Between the copper coils and the iron of a 460 V class motor, each stator slot needs insulation: 72,000 pieces a year. The slot is 50 mm long and opens to the bore through a mouth 2.2 mm wide. Behind the mouth it widens from 4.9 mm at 18 mm from the axis to 10 mm at 27.6 mm, with 0.6 mm corner radii at the floor. A 3 mm plastic end piece with the same slot shape lies on each end of the iron. The winding system is rated 155 °C, wire is wound straight into the lined slot, and coil and iron must stay 3 mm apart along the surface, at the ends as at the mouth. After winding, a plastic wedge is pushed in along the slot: it shuts the mouth over the liner's lips and keeps the coil 19.6 mm from the axis, measured along the tooth.

Every tenth of a millimetre here is taken from the copper, so the liner is a film, 0.25 mm thick. PPSU stands the 155 °C class, and as a thermoplastic it keeps its creases when folded hot. The blanks are cut with a steel-rule die, which suits a plain rectangle of film.

The section is a trough that follows the slot: a floor, two flanks, and two lips folded in under the tooth tips. The lips stop at the edges of the 2.2 mm mouth, where their square-cut ends lean in by 0.12 mm a side and leave 1.97 mm open. The winder's needle has only 1.8 mm between two coils, so the wire can still enter, and the lips hook the liner in place while the coil is wound. The floor folds have the slot's own 0.6 mm radius outside, so the film lies against the iron.

It is 56 mm long. That carries it 3 mm past the iron at each end, through the full thickness of the end pieces, and gives the surface distance asked for. At the mouth it takes the wedge as well: from the coil the surface then runs 1.47 mm along the flank, 1.40 mm along the lip and 0.25 mm over its edge, 3.1 mm in all. Without the wedge a turn could lie at the lip's edge, 0.25 mm from the iron.

The part in CadQuery (millimetres):

```python
"""Slot liner. A trough of film between the iron and the coils, with lips under both tooth tips."""

import math
import cadquery as cq

SLOTS, SHEETS, SHEET_T = 12, 100, 0.5
STACK_L = SHEETS * SHEET_T
TOOTH_W, SLOT_MOUTH, SLOT_NECK, SLOT_TOP, SLOT_FLOOR, SLOT_R = 4.6, 2.2, 17.3, 18, 27.6, 0.6
HALF_PITCH = 180 / SLOTS
INSULATOR_T = 3
LINER_T, LINER_PROUD = 0.25, INSULATOR_T  # 3 of creepage from coil to iron, at the stack's ends as at the slot's mouth


def polar(r, angle):
    return r * math.cos(math.radians(angle)), r * math.sin(math.radians(angle))


def lean(depth, angle):
    return depth * math.tan(math.radians(angle))


def slot_half_width(u, inset=0.0):
    """Half the width of a slot, u from the axis, inside a lining of that thickness."""
    return lean(u, HALF_PITCH) - (TOOTH_W / 2 + inset) / math.cos(math.radians(HALF_PITCH))


LINER_L = STACK_L + 2 * LINER_PROUD


def slot_wall(inset):
    """One side of a slot inside a lining of that thickness: the floor's corner, the corner under the tooth tip, and the edge of the mouth."""
    top, mouth = cq.Vector(SLOT_TOP, slot_half_width(SLOT_TOP)), cq.Vector(SLOT_NECK, SLOT_MOUTH / 2)
    off_flank, off_tip = cq.Vector(*polar(1, HALF_PITCH - 90)), (top - mouth).normalized().cross(cq.Vector(0, 0, 1))
    corners = [top + (off_flank + off_tip) * (inset / (1 + off_flank.dot(off_tip))), mouth + off_tip * inset]
    return [(SLOT_FLOOR - inset, slot_half_width(SLOT_FLOOR - inset, inset)), *[(p.x, p.y) for p in corners]]


side = [*slot_wall(0), *slot_wall(LINER_T)[::-1]]
liner = cq.Workplane("XY").polyline([*side, *[(u, -v) for u, v in side[::-1]]]).close().extrude(LINER_L)

for inset in (LINER_T, 0):
    folds = [(u, way * v, LINER_L / 2) for u, v in slot_wall(inset)[:2] for way in (1, -1)]
    edges = [liner.edges(cq.selectors.NearestToPointSelector(fold)).val() for fold in folds]
    liner = liner.newObject(edges).fillet(SLOT_R - inset)

result = liner
```
